Each hollow spoke of a toy quadcopter is open below and carries thin leads to an infrared lamp at its outer end; this part closes it. Take x from the hub's centre and heights from the spoke's lower edge. The channel runs from x 19 to 81.5 and narrows from 9.6 to 6.5 mm between its walls. A 3 mm boss with a 1.1 mm hole ends 0.7 mm up at x 65. At x 76.4 each side wall, with its outer face 4.06 mm from the middle, has a notch 2 mm wide and 2.4 mm high. The lamp's rubber sleeve has a flat foot at 0.7 mm, from x 77.3 to 81.4, and must be held up in its seat. The toy's lower housing goes on later, and its wall then passes 0.05 mm below the spoke's lower edge, at x 20 under the side spokes and at x 23 under the front and rear ones. Mass counts, since the toy flies, and it falls from 1 m. The yearly need is 800,000.

The cover only has to hold up a lamp and a few leads, so it should weigh almost nothing. It is a flat PP injection moulding, 0.7 mm thick and 62 mm long, tapered with the channel and 0.1 mm clear of its walls. At that thickness its upper face meets both the boss and the sleeve's foot, while its lower face is flush with the spoke.

One screw at x 65 holds it through a 1.6 mm hole. The inner end, some 45 mm away, is too limp to carry the leads alone, and rests on the lower housing's wall. Close to the lamp, two upright tabs fill the notches in the spoke's sides. They locate the outer end, and they are 1.8 mm wide in notches of 2 mm.

Inboard of the screw, three windows, each 12 mm long, take out nearly half of the plate. They leave rails 1 mm wide along the edges and bridges of 1.6 mm between them, which carry the leads. All features draw straight up, so the mould has a flat parting and no slides.

The part in CadQuery (millimetres):

```python
"""Spoke cover. Closes a spoke's channel and holds the emitter in its seat; its two tabs show in the spoke's sides.

x runs from the hub's centre; the spoke's lower edge, from which the brief takes heights, lies at z = 21.
"""

import cadquery as cq

WALL = 0.7  # the cover's thickness, and that of the spoke's walls
PLAY = 0.1  # between mouldings that lie in each other
CLEAR_D = 1.6
SPOKE_Z = 21
SPOKE_ROOT = (18.6, 5.5, 27.8, 2.5, 30.3)
SPOKE_END = (83, 3.9, 26.5, 2, 28)
SPOKE_ROOM = (20.8, 81.5)
SPOKE_SCREW_X = 65
COVER_FROM, COVER_RAIL, COVER_WINDOWS, COVER_WINDOW_X, COVER_WINDOW_L, COVER_BRIDGE = 19.4, 1, 3, 22, 12, 1.6
CLIP_X, CLIP_W, CLIP_H = 76.4, 2, 2.4


def spoke_row(x):
    f = (x - SPOKE_ROOT[0]) / (SPOKE_END[0] - SPOKE_ROOT[0])
    return [a + f * (b - a) for a, b in zip(SPOKE_ROOT, SPOKE_END)]


def half(x):
    return spoke_row(x)[1] - WALL - PLAY


def plate(ends):
    outline = [(x, -y) for x, y in ends] + ends[::-1]
    return cq.Workplane("XY", origin=(0, 0, SPOKE_Z)).polyline(outline).close().extrude(WALL)


ends = [(x, half(x)) for x in (COVER_FROM, SPOKE_ROOM[1] - PLAY)]
clip_half = spoke_row(CLIP_X)[1] - 0.05

clip = (
    cq.Workplane("XY", origin=(CLIP_X, 0, SPOKE_Z))
    .rect(CLIP_W - 2 * PLAY, 2 * clip_half)
    .extrude(WALL)
)
screw_hole = cq.Workplane("XY", origin=(SPOKE_SCREW_X, 0, SPOKE_Z)).circle(CLEAR_D / 2).extrude(WALL)
cover = plate(ends).union(clip).cut(screw_hole)

for k in range(COVER_WINDOWS):  # windows save mass, and the bridges between them carry the leads
    start = COVER_WINDOW_X + k * (COVER_WINDOW_L + COVER_BRIDGE)
    window = [(x, half(x) - COVER_RAIL) for x in (start, start + COVER_WINDOW_L)]
    cover = cover.cut(plate(window))

tabs = (
    cq.Workplane("XY", origin=(0, 0, SPOKE_Z))
    .pushPoints([(CLIP_X, side * (clip_half - WALL / 2)) for side in (1, -1)])
    .box(CLIP_W - 2 * PLAY, WALL, CLIP_H - PLAY, centered=(True, True, False))
)

result = cover.union(tabs)
```
